Wanted: a grip surface for the palm of a right prosthetic hand. It keeps held objects from sliding toward the fingertips, and the wearer leans on it with 300 N, for instance on a rail.

It sits in a flat-floored recess of a painted plastic shell, about 1.7 mm deep at the middle. The palm slopes and curves, so the recess is 3 mm deep at the wrist end, 0.9 mm at the middle of the front edge and only 0.2 to 0.4 mm at the two front corners. From the recess's centre, with x toward the fingertips and y toward the thumb, the outline has five corners of 5.1 mm radius. Their centres are at (−12.6, −21), (5.4, −21), (12.6, 21), (1, 21) and (−12.6, 7). From y = −17.5 toward the little finger, that finger's opening ends the recess's floor at x = 10.4.

It must stay put under sideways pull, stand a little proud of the shell, and bear sweat, skin grease and hand cream. There is no access from behind. Yearly need: 200.

Skin grease and the need to hold on a painted shell point to nitrile rubber, which resists grease and takes glue. The pad is pressed in a two-plate mould, so it has a flat back and no undercuts.

The outline follows the recess with 0.1 mm of gap, but for the front corner toward the little finger. At (5.4, −21), a body of full thickness with its edge rounded by 1 mm would stand 2.2 mm proud there, 1.2 mm of it upright, and overhang the finger's opening by up to 0.7 mm. So the pad has this corner at (2.5, −21). The palm shell's designer is asked to move the recess's corner to the same place, which leaves 1.8 mm of shell between recess and opening.

The body is 2.4 mm thick, 0.7 mm proud at the middle. Over its outermost 2 mm it slopes down to 1.2 mm, and the outer edge is then rounded by 1 mm against catching and peeling. That leaves the edge about 0.8 mm proud at most, at the front corner toward the thumb, and less than 0.3 mm of it upright. The slope runs all round. At the wrist end, where the recess is deeper than the body, it isn't needed, and it leaves a groove 2 mm wide and up to 2.4 mm deep that the wearer has to brush clean.

Four ribs, 3 mm wide and 6 mm apart, stand 0.8 mm higher. They run across the palm, square to the way objects slip. They are 32 to 44 mm long, the rear ones shorter to follow the slanted corner. The front one starts at y = −13, to stay off the slope, and is 35 mm long. With all four bearing, a lean presses them with 300 N / (149 mm x 3 mm) = 0.67 MPa. A thin rail loads fewer ribs, which then flatten until the body carries too.

CAD program (CadQuery, mm):

```python
"""Palm pad. The origin is at the centre of the recess's floor: the flat back lies at z = 0, and the ribs point to -z, out of the palm."""

import cadquery as cq

KNUCKLE_SKEW = 0.17
PALM_PAD = (28, 52)
PALM_RIBS = 4

(long, wide), r = PALM_PAD, 5
x, y, skew = long / 2 - r, wide / 2 - r, KNUCKLE_SKEW * (wide / 2 - r)

pad = (
    cq.Workplane("XY")
    # The corner at 2.5 keeps clear of the little finger's opening.
    .polyline([(-x - skew, -y), (2.5, -y), (x + skew, y), (1, y), (-x - skew, y / 3)])
    .close()
    .offset2D(r)
    .extrude(-2.4)
)
pad = pad.faces("<Z").edges().chamfer(1.2, 2)  # slopes to a rim of 1.2, for the shallow front of the recess
pad = pad.edges(cq.selectors.BoxSelector((-20, -30, -1.3), (20, 30, -1.1))).fillet(1)  # the rim's outer edge

for k in range(PALM_RIBS):
    y0, y1 = (-22, -22, -22, -13)[k], (10, 16, 22, 22)[k]
    rib = (
        cq.Workplane("XY", origin=(6 * k - 12, (y0 + y1) / 2, -3.2))
        .rect(3, y1 - y0)
        .extrude(1.2)
        .edges("|Z")
        .fillet(1.4)
    )
    pad = pad.union(rib)  # all stay off the slope

result = pad
```
